Two slats spread upward in a V to hold up the back of a stool. One design should serve on both sides.

Datum: swivel axis and the seat board's top; right-hand slat.
- Foot centre: 48 mm right, 179 mm behind the axis, at height 0.
- Head centre: 80 mm right, 213 mm behind, at height 212, under a level back rail 46 mm wide.
- Board and rail each have an upright, round-ended mortise, 34 × 10 and 15.5 deep, at those centres. Both are long from side to side, with the outer end turned 7° forward.
- A 5 × 50 screw comes straight up through the middle of the foot mortise and reaches 29.5 mm above the board.
- Load: 28 Nm backward at the foot, a quarter of the push on the back.
- Indoor use, 1,000 pieces a year.

Both ends meet level faces, and both mortises have the same size and direction. A slat with identical ends can therefore be turned end for end to make the left-hand one, provided that each end has the pilot hole for the screw. One part then covers all 1,000.

It is beech, 44 wide and 22 thick, with the grain along its length. The 28 Nm bends the body to under 8 MPa. At the foot, the shoulder's rear edge presses on the board while the tenon is pulled upward: 28 Nm over 11 mm is about 2.5 kN. Spread over the tenon's two cheeks, each flat for 24 × 14 mm between the round edges and the chamfered tip, that is some 3.8 MPa in the glue, and the screw adds to the joint's strength.

The tenons stand upright although the slat leans, so that the rail can drop straight on. The ends are sawn at a compound angle, then tenoned square to those shoulders with 0.15 mm of glue play.

CAD program (CadQuery, mm):

```python
"""Slat, drawn about its own middle: on the right-hand side +X runs up its length to the head, +Y faces forward and +Z outward."""

import math

import cadquery as cq

EASE = 2  # radius of eased edges
TENON_T, TENON_L, TENON_LEAD = 10, 15, 1  # round-edged tenons with chamfered tips
GLUE_PLAY, END_PLAY = 0.15, 0.5  # off a tenon's width and thickness; the pilot's depth beyond the screw's tip
SLAT_TENON = 34
LONG_PILOT = 3.6
SLAT_SCREW_L = 50
SCREW_SUNK = 1.5
SEAT_T = 22
UPRIGHT_H, UPRIGHT_T = 212, 22
SLAT_W, SLAT_FOOT, SLAT_TOP, SLAT_TURN = 44, (48, 179), (80, 213), 7


def upright_place(foot, top, wide):
    """Where an upright stands on the seat board; wide is the way in which its broad face runs."""
    foot, top = cq.Vector(*foot, 0), cq.Vector(*top, UPRIGHT_H)
    along = (top - foot).normalized()
    return cq.Plane((foot + top) * 0.5, along, wide - along * along.dot(wide)).location


def upright_tenons(foot, top, wide, foot_w, top_w):
    back = upright_place(foot, top, wide).inverse
    return [
        (cq.Plane(back * cq.Plane((*at, z), wide, (0, 0, way)).location), width, TENON_L)
        for at, z, way, width in ((foot, 0, -1, foot_w), (top, UPRIGHT_H, 1, top_w))
    ]


turn = math.radians(SLAT_TURN)
SLAT_SET = (SLAT_FOOT, SLAT_TOP, cq.Vector(math.cos(turn), -math.sin(turn), 0))
SLAT = (UPRIGHT_T, SLAT_W, upright_tenons(*SLAT_SET, SLAT_TENON, SLAT_TENON))


def stick(thick, high, tenons):
    part = (
        cq.Workplane("YZ")
        .rect(thick, high)
        .extrude(tenons[1][0].origin.x + high, both=True)
        .edges("|X")
        .fillet(EASE)
    )
    for shoulder, width, length in tenons:
        waste = cq.Workplane(shoulder).rect(2 * high, 2 * high).extrude(2 * high)
        tenon = (
            cq.Workplane(shoulder)
            .slot2D(width - GLUE_PLAY, TENON_T - GLUE_PLAY)
            .extrude(length)
            .faces(cq.selectors.DirectionMinMaxSelector(shoulder.zDir, True))
            .edges()
            .chamfer(TENON_LEAD)
        )
        part = part.cut(waste).union(tenon)
    return part


result = stick(*SLAT)
for shoulder, *_ in SLAT[2]:
    pilot = (
        cq.Workplane(shoulder)
        .workplane(offset=SEAT_T - SCREW_SUNK)
        .circle(LONG_PILOT / 2)
        .extrude(-(SLAT_SCREW_L + END_PLAY))
    )
    result = result.cut(pilot)
```
